A skin electrode in an arm socket loses its signal when it lifts, so something has to push it toward the skin with about 10 N all day. Please design that piece.

Datum: the centre of the electrode's flat back, which is 27 x 18 mm with its edges rounded by 0.8. Facing it, 2.2 mm away and parallel, is a flat on the hard socket wall, 22 x 14 mm, centred 1.5 mm along the electrode's length toward its cable end. The electrode hangs in a soft liner and moves a little as the muscle swells; the push must neither vanish nor double. It is warm and slightly damp in there. Each socket has two, so we need 1,000 a year.

The gap is 2.2 mm and the push must be soft, so this is a foam block squeezed between two flats. At 3 mm free thickness it is compressed by 0.8 mm, about a quarter. If the electrode moves by 0.3 mm either way, the squeeze stays between 17 and 37%, so the push remains.

The plan is 20 x 12 mm, which leaves 1 mm all round on the wall's flat. The pad is glued there before the liner goes in, or the electrode could push it off. Over 240 mm2, 10 N is 42 kPa; the foam grade is chosen for that pressure at a quarter's compression, and the force is to be tested. The pad stays squeezed day and night, warm and damp, so the grade must also have a low compression set: at most 10% of the squeeze, 0.08 mm, as microcellular polyurethane can have. A foam that set by half, 0.4 mm, would keep only 0.1 mm of squeeze when the electrode moves 0.3 mm away. Corners have a radius of 1 mm.

A flat outline in sheet foam needs no tool: it is cut by laser from 3 mm sheet.

The model, in FreeCAD:

```python
"""Electrode pad. Squeezed by a quarter, it presses an electrode toward the skin with about 10 N.
Drawn free, 3 mm thick. The origin is the centre of the face on the electrode, 1.5 mm from the datum toward the cable end, which is +x; z points to the wall."""

import FreeCAD as App
import Part
from FreeCAD import Vector

PAD_CORNER = 1
ELECTRODE_PAD = (20, 12, 3)


def soft_pad(length, width, thickness):
    pad = Part.makeBox(length, width, thickness, Vector(-length / 2, -width / 2, 0))
    corners = [e for e in pad.Edges if e.BoundBox.ZLength > thickness / 2]
    return pad.makeFillet(PAD_CORNER, corners)


result = soft_pad(*ELECTRODE_PAD)
Part.show(result)
```
